Across the top of a patrol robot's steel hull, nose panel and deck meet in a joint that must keep out rain. This part bridges the 260 mm between the side walls' flanges, level with them, and supports the joint's 3 mm foam, which is squeezed to 2 mm at about 30 kPa. From the joint line, the foam strip runs from 20 mm ahead to 20 mm behind. Four hooks on the nose panel, at 40 and 120 mm either side of centre, have their uprights 24 mm ahead of the joint; two on the deck, at 100 mm either side, have theirs 40 mm behind it. All must catch an edge 12 mm below the foam's seat. We need 100 a year, for outdoor use.

The joint needs a flat seat on top and a catching edge along each side, and a channel gives both in one piece. It is laser-cut from 1.5 mm S235, which welds to the hull's flanges, and folded twice on the brake. The web is 56 mm wide, from 20 mm ahead of the joint to 36 mm behind. That carries the whole foam strip and leaves 4 mm to the uprights of both sets of hooks. The legs are 12 mm deep, where the hooks' toes reach. They also make the channel about 70 times as stiff as a flat strip of the same width, so the foam is squeezed evenly across the 260 mm span. There are no holes, because the hooks do the clamping. It is powder-coated with the hull after welding.

The model, in build123d:

```python
"""Front rim. A channel under the joint of nose panel and deck.
It stands in the robot's coordinates: the nose points to -y, the joint lies at y = -252, and the foam's seat at z = 526.5"""

from build123d import *

SKIN = 1.5
BEND_R = 2
FOAM_GAP = 2
HULL_X = 150
DECK_Z = 530
FLANGE = 20
JOINT_Y = -252
RIM_BACK = -216
OPENING_X = HULL_X - FLANGE
SETBACK = SKIN + FOAM_GAP
FRAME_Z = DECK_Z - SETBACK
RIM_DEPTH = 12


def offset_line(points, distance):
    """The line that runs at this distance to the left of the points."""
    p = [Vector(*q) for q in points]
    n = [Vector(a.Y - b.Y, b.X - a.X).normalized() for a, b in zip(p, p[1:])]
    return [tuple(q + (u + v) * (distance / (1 + u.dot(v))))[:2] for q, u, v in zip(p, n[:1] + n, n + n[-1:])]


def folded(points, thickness, radius=BEND_R):
    """The section of a bent strip: one face follows the points, and the sheet lies to their left."""
    other = offset_line(points, thickness)
    with BuildSketch() as section:
        Polygon(*points, *other[::-1], align=None)
        for a, b, c, inner in zip(points, points[1:], points[2:], other[1:]):
            turns_left = (b[0] - a[0]) * (c[1] - b[1]) > (b[1] - a[1]) * (c[0] - b[0])
            fillet(section.vertices().sort_by_distance((*b, 0))[0], radius + thickness * turns_left)
            fillet(section.vertices().sort_by_distance((*inner, 0))[0], radius + thickness * (not turns_left))
    return section.sketch


front, back = JOINT_Y - 20, RIM_BACK
with BuildPart() as rim:
    extrude(Plane.YZ * folded([(back, FRAME_Z - RIM_DEPTH), (back, FRAME_Z), (front, FRAME_Z), (front, FRAME_Z - RIM_DEPTH)], SKIN), OPENING_X, both=True)

result = rim.part
```
